Under the finger roots, a robot hand's palm grips objects and feels them through a touch sheet. Design the covering. Datum: wrist axis and wrist face; palm toward -y; mm.

1. It is fixed to an aluminium cover 94 wide, flat at y = -17.5 above z = 88, with side corners of 5.5 radius. Below that its front swells, to y = -18 at z = 83.
2. The cover's top edge peaks at z = 118.2, x = 11.5. A raised rib below, 1.1 high and reaching from x -41 to 42, peaks at z = 90.5. Both fall by 0.165 per mm toward -x and 0.2 toward +x.
3. The touch sheet is 0.2 thick and lies on the flat from x -36 to 38, between lines that peak at z 94.1 and 113 and fall alike; it ends at z = 88 where the lower line runs deeper. All peaks are given where the slopes meet, and are rounded to a radius of 30. Of the sheet's 2 x 5 sensing points, four lie at (x, z) = (-23, 90.3), (-23, 103), (23, 94) and (23, 106.9).
4. Each sensing point must feel 20 g and bear 2 kg.
5. Objects must not slide easily toward the fingertips.
6. Needed: 300 a year, for -20 to 60 °C.

A light touch has to reach the sheet, so the covering must be soft and thin. I mould it in NBR, 0.9 mm thick on the flat, with a recess 0.2 mm deep inside for the sheet. The rubber around the recess bonds directly to the cover. Moulded rubber varies by some tenths over this length. With a recess of exactly the sheet's outline, the rim could ride up on the sheet and miss the cover, so the recess is 0.3 mm larger all round.

Wavy ridges run across the palm, 0.35 mm high and 1.2 mm wide at the foot. They lie across the way toward the fingertips, so an object sliding that way has to cross them.

The lower edge stands 0.1 mm above the rib, which shields it from being peeled up. Round the corners, beyond the rib's ends, only the bond holds it. Toward both sides this edge runs below the flat, where the cover swells. If the pad's outer face stayed at y = -18.4, the rubber would thin to about 0.6 mm near x = 43, and to about 0.3 mm near x = -38, where it would tear easily. So the outer face follows the cover there too, 0.9 mm off it. Round the corner toward -x the rubber is thicker, up to about 1.4 mm. On the swell the ridges stand lower, and toward -x the lowest one runs out in it. The upper edge peaks at z = 116, about 2 mm short of the cover's edge, and follows the same slopes. At the sides the pad wraps round the cover's corners to y = -5, so its ends lie away from the gripping face. Its corners there are rounded to 4 mm.

The part in CadQuery (millimetres):

```python
"""Upper palm pad. Wavy ridges over the palm's touch array."""

import math
import cadquery as cq

FILM = 0.2  # touch arrays
RIDGE_PITCH = 2.45
DOT_D = 0.6
FINGER_PITCH, KNUCKLE_Z, SETBACK = 23, 124.5, 4
FINGERS = {"index": (1.5 * FINGER_PITCH, KNUCKLE_Z - SETBACK), "middle": (0.5 * FINGER_PITCH, KNUCKLE_Z),
           "ring": (-0.5 * FINGER_PITCH, KNUCKLE_Z - SETBACK), "little": (-1.5 * FINGER_PITCH, KNUCKLE_Z - 2 * SETBACK)}
PALM_HALF = 47
PALM_FRONT = 17.5
PALM_BACK = 27.3
SKIN = 0.9
NECK_Z = 8.8
PALM_ROWS = [(NECK_Z, 24.5, 24.5, 24.5, 24.5, 24, 24, 24, 24, 0), (13.5, 29, 26.5, 26.5, 25.3, 26, 24, 24.5, 22.5, 0),
             (18.3, 33.8, 32.5, 30, 26.2, 31, 25.5, 26, 18.5, 0), (23.3, 40.3, 40, 33.5, 27, 40, 27, 27, 12.5, 0),
             (28, 45.5, 45.5, 35.5, PALM_BACK, 47, 27.5, 28, 8.5, 0), (35, PALM_HALF, PALM_HALF, 37, PALM_BACK, 50, 28, 27, 7, 0),
             (45, PALM_HALF, PALM_HALF, 37, PALM_BACK, 50, 28, 25, 7, 0), (56, PALM_HALF, PALM_HALF, 35, PALM_BACK, 48, 26, 21, 7, 0),
             (68, PALM_HALF, PALM_HALF, 29, PALM_BACK, 42, 19, 12, 7, 0), (76, PALM_HALF, PALM_HALF, 23, PALM_BACK, 28, 11.5, 6.5, 7, 0),
             (83, PALM_HALF, PALM_HALF, 18, PALM_BACK, 9, 6.4, 5.5, 7, 0.1), (88, PALM_HALF, PALM_HALF, PALM_FRONT, PALM_BACK, 5.5, 5.5, 5.5, 7, 0.4),
             (104, PALM_HALF, PALM_HALF, PALM_FRONT, PALM_BACK, 5.5, 5.5, 5.5, 7, 1.3), (112, PALM_HALF, PALM_HALF, PALM_FRONT, 24.3, 5.5, 5.5, 5.5, 7, 1.5),
             (120, PALM_HALF, PALM_HALF, PALM_FRONT, 19, 5.5, 5.5, 5.5, 6.5, 0.9), (130, PALM_HALF, PALM_HALF, PALM_FRONT, 15.5, 5.5, 5.5, 5.5, 6, 0.2)]
PEAK_X, FALL_LEFT, FALL_RIGHT = FINGERS["middle"][0], 0.165, 0.2  # every seam across the palm peaks under the middle finger
UPPER_PAD_Z = (90.6, 116)
PAD_SIDE_Y = -5
PALM_DOTS = [(-23, 90.3), (-23, 103), (23, 94), (23, 106.9)]  # pits over four of the sensing points
PAD_CORNER = 4
FAR = 150


def evenly(rows, count):
    """Rows at even steps on curves that pass through the given ones and never overshoot them."""
    steps = [math.hypot(b[0] - a[0], max(abs(v - u) for u, v in zip(a[1:5], b[1:5]))) for a, b in zip(rows, rows[1:])]
    rates = [[(v - u) / h for u, v in zip(a, b)] for a, b, h in zip(rows, rows[1:], steps)]
    slopes = [rates[0], *([2 * p * q / (p + q) if p * q > 0 else 0 for p, q in zip(a, b)] for a, b in zip(rates, rates[1:])), rates[-1]]
    for i in range(count):
        s, k = i * sum(steps) / (count - 1), 0
        while k < len(steps) - 1 and s > steps[k]:
            s, k = s - steps[k], k + 1
        t, h = s / steps[k], steps[k]
        yield [(1 + 2 * t) * (1 - t) ** 2 * a + t * (1 - t) ** 2 * h * p + t * t * (3 - 2 * t) * b + t * t * (t - 1) * h * q
               for a, b, p, q in zip(rows[k], rows[k + 1], slopes[k], slopes[k + 1])]


def ring(z, left, right, front, back, across, deep, right_r, back_r, hollow):
    """One section of a sculpted body: four quarter ellipses between straight sides; the palm's back waves over its four knuckles."""
    corners = [(-left, -front, (0, deep), (across, 0)), (right, -front, (-right_r, 0), (0, right_r)),
               (right, back, (0, -back_r), (-back_r, 0)), (-left, back, (back_r, 0), (0, -back_r))]
    bends = [[cq.Vector(x + a[0] * s + b[0] * t, y + a[1] * s + b[1] * t, z) for s, t in ((1, 0), (0.448, 0), (0, 0.448), (0, 1))]
             for x, y, a, b in corners]
    edges = []
    for bend, following in zip(bends, bends[1:] + bends[:1]):
        edges += [cq.Edge.makeBezier(bend), cq.Edge.makeLine(bend[-1], following[0])]
    a, b, shares = bends[2][-1], bends[3][0], [0, 0.07, 0.21, 0.36, 0.5, 0.64, 0.79, 0.93, 1]
    waves = [a + (b - a) * s - cq.Vector(0, hollow * (k in (2, 4, 6)), 0) for k, s in enumerate(shares)]
    edges[5] = cq.Edge.makeSpline(waves, tangents=[b - a, b - a], parameters=shares, scale=False)
    return cq.Wire.assembleEdges(edges)


def sculpted(rows, count, out=0.0):
    """A smooth solid through rows. out: grown by that much, square to its skin."""
    rows, rings = list(evenly(rows, count)), []
    for k, (z, *row) in enumerate(rows):
        a, b = rows[max(k - 1, 0)], rows[min(k + 1, count - 1)]
        sides = [out * math.hypot(1, (b[i] - a[i]) / (b[0] - a[0])) for i in (1, 2, 3, 4)]
        spans = [v + s for v, s in zip(row, sides)]
        radii = [v + min(sides) * 0.2 + (sum(sides) / 4) * 0.8 for v in row[4:8]]
        rings.append(ring(z, *spans, *radii, row[8]))
    return cq.Solid.makeLoft(rings)


def ridged(half, front, back, r, lines, high, wide):
    """A prism with round front corners and a ridge along each line; a line lists its heights at even steps from side to side."""
    def line_round(line, up, out):
        x, y, c, z = half + out, front - out, r + out, [h + up for h in line]
        face = [cq.Vector((x - c) * (2 * k / (len(z) - 3) - 1), y, h) for k, h in enumerate(z[1:-1])]
        turns = [[face[i], cq.Vector(s * (x - 0.448 * c), y, (z[i] * 2 + face[i].z) / 3),
                  cq.Vector(s * x, y + 0.448 * c, z[i]), cq.Vector(s * x, y + c, z[i])] for s, i in ((-1, 0), (1, -1))]
        ends = [turns[1][-1], cq.Vector(x, back, z[-1]), cq.Vector(-x, back, z[0]), turns[0][-1]]
        curves = [cq.Edge.makeBezier(points) for points in (turns[0][::-1], face, turns[1])]
        return cq.Wire.assembleEdges(curves + [cq.Edge.makeLine(p, q) for p, q in zip(ends, ends[1:])])

    def level(z):
        return line_round([z] * len(lines[0]), 0, 0)

    hoops = [line_round(line, up, out) for line in lines for up, out in ((-wide, 0), (0, high), (wide, 0))]
    return cq.Solid.makeLoft([level(min(lines[0]) - 4), *hoops, level(max(lines[-1]) + 4)], True)


def palm(out=0.0):
    """The palm's outer shape, or a layer outside it."""
    return sculpted(PALM_ROWS, 34, out)


def peaked(z, x):
    """The height at x of a seam that peaks at z."""
    return z - (PEAK_X - x) * FALL_LEFT if x < PEAK_X else z - (x - PEAK_X) * FALL_RIGHT


def seam(z, left, right):
    return [(left, peaked(z, left)), (PEAK_X, z), (right, peaked(z, right))]


def band(low, high, y, depth, left=-PALM_HALF - 4, right=PALM_HALF + 4):
    """A block between two seams, from y forward by depth, its peaks rounded."""
    return (
        cq.Workplane("XZ", origin=(0, y, 0))
        .polyline(seam(low, left, right) + seam(high, left, right)[::-1])
        .close()
        .extrude(depth)
        .edges("|Y")
        .filter(lambda e: abs(e.Center().x - PEAK_X) < 0.1)
        .fillet(30)
    )


def pad_corner(z, way, side):
    """What rounds a pad's corner on the palm's edge, at the seam that peaks at z; way: 1 if the pad lies above it."""
    r, h = PAD_CORNER, peaked(z, side * (PALM_HALF + SKIN / 2)) + way * 0.2
    y, c = PAD_SIDE_Y - r, r * math.sqrt(0.5)
    return (
        cq.Workplane("YZ", origin=(side * PALM_HALF - 3, 0, 0))
        .moveTo(y, h)
        .threePointArc((y + c, h + way * (r - c)), (PAD_SIDE_Y, h + way * r))
        .lineTo(PAD_SIDE_Y + 1, h + way * r)
        .lineTo(PAD_SIDE_Y + 1, h - way * 2)
        .lineTo(y, h - way * 2)
        .close()
        .extrude(6)
    )


def palm_array(y, depth, play=0.0):
    """The touch sheet's block, or one that much larger all round."""
    sheet = band(UPPER_PAD_Z[0] + 3.5 - play, UPPER_PAD_Z[1] - 3 + play, y, depth, -36 - play, 38 + play)
    above = cq.Workplane("XY", origin=(0, 0, PALM_ROWS[11][0] - play)).rect(2 * FAR, 2 * FAR).extrude(FAR)
    return sheet.intersect(above)


lowest, highest = (3.6, 2.2, -3, 0.5, 1.2, 0.6, 1.4), (10.5, 8.5, 0.5, -1, -1.5, 2.5, 3.4)
lines = [[82.2 + k * RIDGE_PITCH + a + (b - a) * (k / 13) ** 2 for a, b in zip(lowest, highest)] for k in range(14)]

skin = cq.Workplane(obj=palm(SKIN))  # follows the cover, also where it swells
# the ridges are rooted 0.1 deep in that layer, and stand 0.35 out of it on a foot 1.2 wide
ridges = ridged(PALM_HALF + SKIN - 0.1, 0.1 - PALM_FRONT - SKIN, 0, PALM_ROWS[-1][7] + SKIN, lines, 0.45, 0.77)
skin = (
    skin.union(cq.Workplane(obj=ridges))
    .intersect(band(*UPPER_PAD_Z, PAD_SIDE_Y, FAR / 3 + PAD_SIDE_Y))
    .cut(cq.Workplane(obj=palm()))
)
for z, way in zip(UPPER_PAD_Z, (1, -1)):
    for side in (1, -1):
        skin = skin.cut(pad_corner(z, way, side))
skin = skin.cut(palm_array(-PALM_FRONT + 0.3, FILM + 0.3, 0.3))  # play for the spread of moulded rubber
dots = (
    cq.Workplane("XZ", origin=(0, -PALM_FRONT - SKIN + 0.2, 0))
    .pushPoints(PALM_DOTS)
    .circle(DOT_D / 2)
    .extrude(2 - SKIN + 0.2)
)

result = skin.cut(dots)
```
